- A door lock pushes flat rods up and down behind the frame. Near its tip, each rod needs a guide on the leaf.
- Datum: the flat back of the leaf's stiffening tube, 40 mm high, on which the guide sits.
- The rod is 16 x 6 mm, with its near face 4.5 mm off the tube. It slides 42 mm and tilts sideways by up to 0.9° halfway.
- The rod's bevelled tip wedges behind the frame 40 to 45 mm beyond the guide and draws the leaf shut. This presses the rod away from the tube, with about 150 N at the guide.
- The rod is threaded in endwise.
- Outdoor kiosk; the guide is reached only with the door open.
- Yearly need: 1,600.

At 1,600 a year, with one slot to make, a flat plate is enough. It is laser-cut from 3 mm S235, 36 x 20 mm, stands on edge on the tube, and is welded there and painted with the leaf.

The slot is 16.8 x 6.5 mm and starts 4.25 mm from the tube, so the rod runs with 0.4 mm on each side and 0.25 mm front and back. A thin plate also suits the tilt: at 0.9° the rod needs only 3 x tan 0.9° = 0.05 mm more width.

The rod presses away from the tube, so the wider bridge, 9.25 mm, is on that side. With 150 N in the middle of the 16.8 mm slot, it sees (150 x 16.8/4)/(3 x 9.25²/6) = 15 MPa. The two outer corners are rounded to 4 mm.

CAD program (CadQuery, mm):

```python
"""Rod guide. The tube's flat back lies at y = 32, and y = 0 is the leaf's outer face; the rod slides along z."""

import cadquery as cq

SHEET = 2
REBATE = 34
RIB_D = 30
RIB_BACK = SHEET + RIB_D
ROD_W = 16
ROD_T = 6
ROD_Y = REBATE + SHEET + 0.5

piece = (
    cq.Workplane("XY", origin=(0, RIB_BACK, 0))
    .box(36, 52 - RIB_BACK, 3, centered=(True, False, True))
    .edges("|Z and >Y")
    .fillet(4)
)
rod_slot = (
    cq.Workplane("XY", origin=(0, ROD_Y + ROD_T / 2, 0))
    .rect(ROD_W + 0.8, ROD_T + 0.5)
    .extrude(1.5, both=True)
)

result = piece.cut(rod_slot)
```
